Between the press beam of a pouch sealer and its hot upper bar we need a plate that holds the bar and lets it be levelled; one per machine, 120 a year.

Measure from the machine's middle and the seal's centreline. Below the plate is an insulator, 200 mm long, from 2.5 mm in front of the seal to 22.5 behind. Through it, M5 screws reach the bar at 0 and ±75 mm and 4 mm dowels at ±55, all 16 mm behind. The bar takes the dowels in slots that run along it. The bar reaches 250 °C and grows 0.29 mm at its outer screws.

The beam's underside is 16 mm above the insulator. Its four M6 set screws press down at ±88, 8 mm in front and behind; two M6 screws pull up at ±74, on the centreline. Slots in the beam take 4 mm dowels at ±45, also on the centreline. Levelling needs some gap.

The press force is up to 1.2 kN. Heater and sensor leads need holding at the rear, at −90 and −14. Vacuum, with electrolyte about.

Four set screws bear on this plate at points and are turned at every levelling. Their tips would score aluminium sooner, so it is C45 steel, nickel plated against the electrolyte. It is milled from bright bar and faced parallel on both sides.

The plate is 200 × 40 mm and flush with the bar at the rear, which brings all six levelling screws onto it. At 14 mm thick it leaves 2 mm under the beam for levelling. Two M6 threads take the draw screws.

The bar's screws sit in counterbores 7 mm deep. Head and spring washer need 6.6, so nothing stands up into the gap. The middle hole is 5.5 mm and places the bar; the outer ones are 6.5 and leave it room to grow.

Reamed 4 mm holes hold two dowels below for the bar and two above for the beam, so the upper land stays in line while it is levelled. Two M4 threads at the rear take the leads' clips.

The part in build123d (millimetres):

```python
"""Carrier."""

from build123d import *

X, Y, Z = Vector(1, 0, 0), Vector(0, 1, 0), Vector(0, 0, 1)
HIGH = (Align.CENTER, Align.CENTER, Align.MAX)
BOTH = (-1, 1)
G18, G14, G38 = 9.73, 13.16, 16.66  # ISO 228 G1/8, G1/4 and G3/8
PITCH = {3: 0.5, 4: 0.7, 5: 0.8, 6: 1, 8: 1.25, 10: 1.5, 12: 1, 20: 1.5, 22: 1.5, 30: 1.5, G18: 0.907, G14: 1.337, G38: 1.337}
CLEAR = {3: 3.4, 4: 4.5, 5: 5.5, 6: 6.6, 8: 9}  # ISO 273, medium
COUNTERBORE = {5: 10, 6: 11}
BAR_W = 25
LAND_W = 5
BAR_REAR = BAR_W - LAND_W / 2
BAR_SCREWS = [(k * 75, 16) for k in (-1, 0, 1)]
BAR_GRIP = 7
GROWTH_HOLE = 6.5
HOLDER_L, HOLDER_W = 200, 40  # flush with the bar at the rear
HOLDER_Y = BAR_REAR - HOLDER_W / 2
DOWEL = (4, 16)
BAR_DOWELS = [(s * 55, 16) for s in BOTH]
CARRIER_DOWELS = [(s * 45, 0) for s in BOTH]
DOWEL_SET = 10
CARRIER_T = 14
DRAW_X = 74
LEAD_CLIP_XS = (-90, -14)


def at(point, axis=Z, x=None):
    """A place whose own z lies along axis."""
    return Location(Plane(origin=point, x_dir=x or (Y if abs(Vector(axis).X) > 0.9 else X), z_dir=axis))


def level(points, z, axis=Z, x=None):
    """Places at the points (x, y), all at one height."""
    return [at((u, v, z), axis, x) for u, v in points]


def slab(w, h, z0, z1, centre=(0, 0), mode=Mode.ADD):
    with Locations((*centre, (z0 + z1) / 2)):
        Box(w, h, abs(z1 - z0), mode=mode)


def drilled(places, d, depth):
    with Locations(*places):
        Cylinder(d / 2, depth, align=HIGH, mode=Mode.SUBTRACT)


def thread_core(d):
    return {G38: 15}.get(d, round(d - PITCH[d], 1))


def tapped(places, d, depth):
    """Blind threads, with the core drilled on for the tap's lead."""
    drilled(places, d, depth)
    drilled(places, thread_core(d), depth + 1.5 * PITCH[d])


def reamed(places, d, depth):
    """Blind H7 holes, with the pilot drilled on for the reamer's lead."""
    drilled(places, d, depth)
    drilled(places, d - 0.2, depth + 1)


def counterbored(places, screw, sunk, depth, hole=None):
    drilled(places, COUNTERBORE[screw], sunk)
    drilled(places, hole or CLEAR[screw], depth)


def bar_hole(x):
    """The middle screw places a bar along its length; the outer holes leave it room to grow."""
    return CLEAR[5] if x == 0 else GROWTH_HOLE


LEAD_CLIPS = [at((x, BAR_REAR, CARRIER_T / 2), Y, X * s) for x, s in zip(LEAD_CLIP_XS, BOTH)]

with BuildPart() as carrier:
    slab(HOLDER_L, HOLDER_W, 0, CARRIER_T, (0, HOLDER_Y))
    for x, y in BAR_SCREWS:
        counterbored([at((x, y, CARRIER_T))], 5, CARRIER_T - BAR_GRIP, CARRIER_T, bar_hole(x))
    drilled(level([(s * DRAW_X, 0) for s in BOTH], CARRIER_T), 6, CARRIER_T)  # M6
    reamed(level(BAR_DOWELS, 0, -Z) + level(CARRIER_DOWELS, CARRIER_T), DOWEL[0], DOWEL_SET + 0.5)
    tapped(LEAD_CLIPS, 4, 9)

result = carrier.part
```
